- Job: join the two uprights of a cabinet door's frame below the window, and take the pull of the handle.
- Datum in mm: x from the door's centre, y back from the pane's front, z from the bench.
- Uprights: inner faces at x = ±555.
- Window's lower edge: z = 262. Door frame's lower edge: z = 182.
- Pane: taped on, the tape's rear face at y = 6.
- Cabinet: front at y = 30, with a 6 mm foam seal to be squeezed by a third.
- Handle: two posts in front of the pane, each held by two M5 x 16 cap screws with 8.5 mm heads, at x = ±335, z = 214 and 232. They are driven from behind. Sleeves 8 mm across pass through the pane and bear on this part.
- Load: 50 N forward, at worst all on one post.
- 15 to 30 °C, wiped with 70% ethanol.
- Yearly need: 150.

Bending between the uprights and access to the handle's screws shape this rail. It is aluminium 6063-T6 tube, 80 x 20 x 2.5 mm, sawn to 1110 mm, drilled in a jig, welded between the uprights and powder coated.

- **Section:** 80 mm fills the height below the window. 20 mm of depth leaves the seal 4 of its 6 mm.
- **Strength:** with all the pull on one post, 220 mm from an upright, the moment is 50 x 0.22 x 0.89/1.11 = 8.8 N m. At the screw holes about 2500 mm³ of section modulus is left, so the stress is about 3.5 MPa. Even with freely turning ends the rail bends only about 0.4 mm.
- **Holes:** four of 5.5 mm in the front wall take the M5 screws. They are smaller than the 8 mm sleeves, so the sleeves clamp on the wall and the pane is not squeezed. Behind each, a 10 mm hole in the rear wall lets the 8.5 mm head and its key through.

CAD program (build123d, mm):

```python
"""Lower door rail, built about its own centre, which stands at x = 0, y = 16, z = 222 in the door."""

from itertools import product as grid
from build123d import *

REAR = Rot(-90, 0, 0)


def spots(way, xs, ys, zs):
    return [Pos(*point) * way for point in grid(xs, ys, zs)]


def pair(half, middle=0):
    return [middle - half, middle + half]


TOP = 960
PANE_T = 5
NOSE_R = 35
WINDOW_W, WINDOW_Z = 1110, (262, 810)
HANDLE_L = 656
POST_T = 14
POST_Z = (206, 244)
TUBE_WALL = 4
TUBE_R = 6
DOOR_T = 20
DOOR_WALL = 2.5
DOOR_FRAME_Z = (182, TOP - NOSE_R)
TAPE_T = 1
DOOR_FACE = PANE_T + TAPE_T
DOOR_Y = DOOR_FACE + DOOR_T / 2
DOOR_RAIL_AT = [Pos(0, DOOR_Y, (DOOR_FRAME_Z[end] + WINDOW_Z[end]) / 2) for end in (0, 1)]
POST_SCREWS = spots(REAR, pair((HANDLE_L + POST_T) / 2), [DOOR_FACE + DOOR_WALL], pair(9, sum(POST_Z) / 2 - 2))


def disc(d, z0, z1, mode=Mode.ADD):
    with Locations((0, 0, (z0 + z1) / 2)):
        Cylinder(d / 2, abs(z1 - z0), mode=mode)


def holes(places, d, depth, origin=Pos(), above=0):
    """Holes down each place's axis; origin is where the piece stands among these places."""
    with Locations(*[origin.inverse() * place for place in places]):
        disc(d, -depth, above, Mode.SUBTRACT)


def patch(us, vs, radius=0, mode=Mode.ADD):
    with Locations((sum(us) / 2, sum(vs) / 2)):
        size = abs(us[1] - us[0]), abs(vs[1] - vs[0])
        RectangleRounded(*size, radius, mode=mode) if radius else Rectangle(*size, mode=mode)


def box_tube(plane, w, h, length, wall=TUBE_WALL, radius=TUBE_R):
    with BuildSketch(plane) as ring:
        patch(pair(w / 2), pair(h / 2), radius)
        patch(pair(w / 2 - wall), pair(h / 2 - wall), max(radius - wall, 0), Mode.SUBTRACT)
    extrude(ring.sketch, length / 2, both=True)


end = 0

with BuildPart() as rail:
    box_tube(Plane.YZ, DOOR_T, abs(DOOR_FRAME_Z[end] - WINDOW_Z[end]), WINDOW_W, DOOR_WALL, 0)
    holes(POST_SCREWS, 5.5, DOOR_WALL, DOOR_RAIL_AT[end])
    holes(POST_SCREWS, 10, 0, DOOR_RAIL_AT[end], above=DOOR_T)

result = rail.part
```
